Beside a painting robot's shoulder, a coil of cables winds and unwinds as the arm swings. It passes through a wide round opening in a flat tray, and this cover closes the tray.

Sizes in mm from the shoulder axis, heights from the cover's joint face:
- Tray outline: the line round a circle of radius 88 at (0, 0) and one of radius 40 at (0, −165). A gasket lies between.
- M4 threads in the tray at (±40.5, 70.1), (±81, 0), (±53, −96) and (0, −198).
- The coil reaches 54 from the axis and 20 high. Its cable bundle, 14 thick, runs on to a port at (0, −165), equally high. Keep 5 free above both.
- Air inside at up to 0.06 MPa; paint mist and solvent wiping outside, so no ledges that can't be wiped.
- 300 a year.

At 300 a year, a rounded hood of this size suits sand casting in A356, which needs only a pattern. Walls are 5 mm, with 1.5° of draft, or 4 mm and 1° round the screws' flutes, and the rim is faced after casting.

The hood is 26 mm high with a 16 mm rounded edge. Its room of 21 mm would leave the coil 1 mm. A panel over coil and cable run therefore rises another 5 mm, inside as well as outside, and gives 6 mm of air. Raising only the middle keeps the edge low.

The seven screws sit in open flutes in the side, where a cloth can reach, and bear on 6 mm of metal. At 0.06 MPa the air pushes on some 36,700 mm² with 2.2 kN, about 315 N per screw, which is little for an M4.

The model, in CadQuery:

```python
"""Bridge cover."""

import math
import cadquery as cq

STOCK = 3  # on every machined face of a casting
DRAFT = 1.5
COVER_WALL = 5
CLEARANCE = 4.5  # ISO 273 medium, M4
CAP_HEAD = 7  # ISO 4762, M4


def polar(radius, angle):
    return radius * math.cos(math.radians(angle)), radius * math.sin(math.radians(angle))


def both_sides(*points):
    return tuple((side * x, y) for x, y in points for side in ((1, -1) if x else (1,)))


BRIDGE_LENGTH = 165
BRIDGE, BRIDGE_HEIGHT, BRIDGE_EDGE = [(0, -BRIDGE_LENGTH, 40), (0, 0, 88)], 26, 16
BRIDGE_PANEL, BRIDGE_PANEL_RISE = [(0, 5 - BRIDGE_LENGTH, 20), (0, 0, 60)], 5
SCREWS = both_sides(polar(81, 60), polar(81, 0), (53, -96), (0, -198))
SCREW_SEAT = 6
FLUTES = (60, 120, 0, 180, -17, 197, -90)  # the way each screw's flute opens


def mound(rounds, z, height, edge=0, wall=0, draft=DRAFT):
    """A drafted body on two rounds joined by their tangents, with a rounded top edge; with a wall, the room inside it."""
    (ax, ay, ar), (bx, by, br) = [(x, y, r - wall) for x, y, r in rounds]
    along = math.degrees(math.atan2(by - ay, bx - ax))
    lean = math.degrees(math.acos((ar - br) / math.hypot(bx - ax, by - ay)))

    def on_a(angle):
        dx, dy = polar(ar, angle)
        return ax + dx, ay + dy

    def on_b(angle):
        dx, dy = polar(br, angle)
        return bx + dx, by + dy

    body = (
        cq.Workplane("XY", origin=(0, 0, z))
        .moveTo(*on_a(along - lean))
        .lineTo(*on_b(along - lean))
        .threePointArc(on_b(along), on_b(along + lean))
        .lineTo(*on_a(along + lean))
        .threePointArc(on_a(along + 180), on_a(along - lean))
        .close()
        .extrude(height - wall, taper=draft)
    )
    if edge > wall:
        body = body.faces(">Z").edges().fillet(edge - wall)
    return body


def dome(rounds, height, edge, wall=0):
    """A cover's body over its joint face, with stock under the rim."""
    return mound(rounds, -STOCK, height + STOCK, edge, wall)


def bridge_cover_shape(wall=0):
    cover = dome(BRIDGE, BRIDGE_HEIGHT, BRIDGE_EDGE, wall).union(
        dome(BRIDGE_PANEL, BRIDGE_HEIGHT + BRIDGE_PANEL_RISE, 4, wall)
    )
    # the grooves in which the screws lie; with a wall, the ribs that they make inside
    floor = -2 * STOCK if wall else SCREW_SEAT + 1.5
    mouth = CAP_HEAD / 2 + 1.2 + 0.8 * wall + BRIDGE_HEIGHT * math.tan(math.radians(1))
    for (x, y), angle in zip(SCREWS, FLUTES):
        dx, dy = polar(20, angle)
        groove = mound(
            [(x, y, mouth), (x + dx, y + dy, mouth)],
            -BRIDGE_HEIGHT - 1,
            BRIDGE_HEIGHT + 1 - floor,
            draft=1,
        )
        cover = cover.cut(groove.mirror("XY"))
    return cover


# Hollow the cover, face its rim and drill it
below = cq.Workplane("XY", origin=(0, -60, -20)).box(400, 500, 20, centered=(True, True, False))
holes = cq.Workplane("XY", origin=(0, 0, -1)).pushPoints(SCREWS).circle(CLEARANCE / 2).extrude(SCREW_SEAT + 2)
seats = cq.Workplane("XY", origin=(0, 0, SCREW_SEAT)).pushPoints(SCREWS).circle((CAP_HEAD + 1) / 2).extrude(2)

result = bridge_cover_shape().cut(bridge_cover_shape(COVER_WALL)).cut(below).cut(holes).cut(seats)
```
